- Holds one end of a guide rod in a side-shift unit, and stops the carriage at the end of its travel.
- Datum: the outer face of a 10 mm steel side plate, on the rod's axis.
- The plate has a 40 mm bore and two M6 threads, 33 mm either side.
- The rod is 25 mm ground shafting. It ends at the datum or up to 1 mm short of it, and has an M8 thread in its end; on one side of the unit it is screwed tight, on the other it floats.
- The carriage's flat face must stop 27 mm inside the datum.
- Load: 1.5 kN across the rod, and 1.5 kN of thrust when the carriage meets the stop.
- It must come off from outside, so that the rod can be drawn.
- 80 a year.

One piece can do three jobs if its spigot is long enough. It centres in the plate's bore, holds the rod, and its end face is the stop. The spigot is 27 mm long, 39.95 mm across in the 40 mm bore, with a 25.02 mm seat for the rod through its whole length.

The loads are small: 1.5 kN on 25 x 27 mm is 2.2 MPa, and the stop's ring, 660 mm² inside its chamfers, sees 2.3 MPa. Aluminium 6061-T6 is ample and quick to mill. Spigot and rod seat are cut in one set-up, so they are concentric; then the back is faced.

The flange outside is 8 mm thick, an oval with just two ears for the M6 screws. They share the stop's thrust, 0.75 kN each.

A 9 mm hole in the middle passes the rod's M8 screw. All four flanges have it, so either end of the rod can be the fixed one.

The model, in OpenSCAD:

```openscad
// Rod flange. The spigot carries the rod, and its end is the carriage's stop.

$fn = 96;
eps = 0.01;

PLAY = 0.05;
CLEAR = [[3, 3.4], [4, 4.5], [5, 5.5], [6, 6.6], [8, 9], [10, 11], [12, 13.5], [16, 17.5]];  // ISO 273 medium
BLOCK_W = 240;
SIDE_T = 10;
SHIFT = 50;
ROD_D = 25;
SEAT_D = 40;
FLANGE_T = 8;
FLANGE_R = 27;
FLANGE_EAR = 11;
FLANGE_SCREW = 33;
ROD_SEAT = ROD_D + 0.02;
CARRIAGE_Y = 38;
CARRIAGE_T = 15;
CHAMFER = 0.5;
SIDES = [-1, 1];

ROD_L = BLOCK_W + 2 * SIDE_T;
FLANGE_REACH = ROD_L / 2 - CARRIAGE_Y - CARRIAGE_T - SHIFT;


module outline() {
    hull() {
        circle(FLANGE_R);
        for (side = SIDES)
            translate([side * FLANGE_SCREW, 0]) circle(FLANGE_EAR);
    }
}


// Through holes, square to the flange.
module holes(points, diameter) {
    for (p = points)
        translate([p[0], p[1], -FLANGE_T - eps])
            cylinder(d = diameter, h = FLANGE_T + 2 * eps);
}


module spigot(diameter, length) {
    cylinder(d = diameter, h = length - CHAMFER);
    translate([0, 0, length - CHAMFER])
        cylinder(r1 = diameter / 2, r2 = diameter / 2 - CHAMFER, h = CHAMFER);
}


module bore(diameter, length) {
    cylinder(d = diameter, h = length + eps);
    translate([0, 0, length - CHAMFER])
        cylinder(r1 = diameter / 2, r2 = diameter / 2 + CHAMFER + eps, h = CHAMFER + eps);
}


difference() {
    union() {
        translate([0, 0, -FLANGE_T]) linear_extrude(FLANGE_T) outline();
        spigot(SEAT_D - PLAY, FLANGE_REACH);
    }
    bore(ROD_SEAT, FLANGE_REACH);
    holes([[0, 0]], lookup(8, CLEAR));
    holes([for (side = SIDES) [side * FLANGE_SCREW, 0]], lookup(6, CLEAR));
}
```
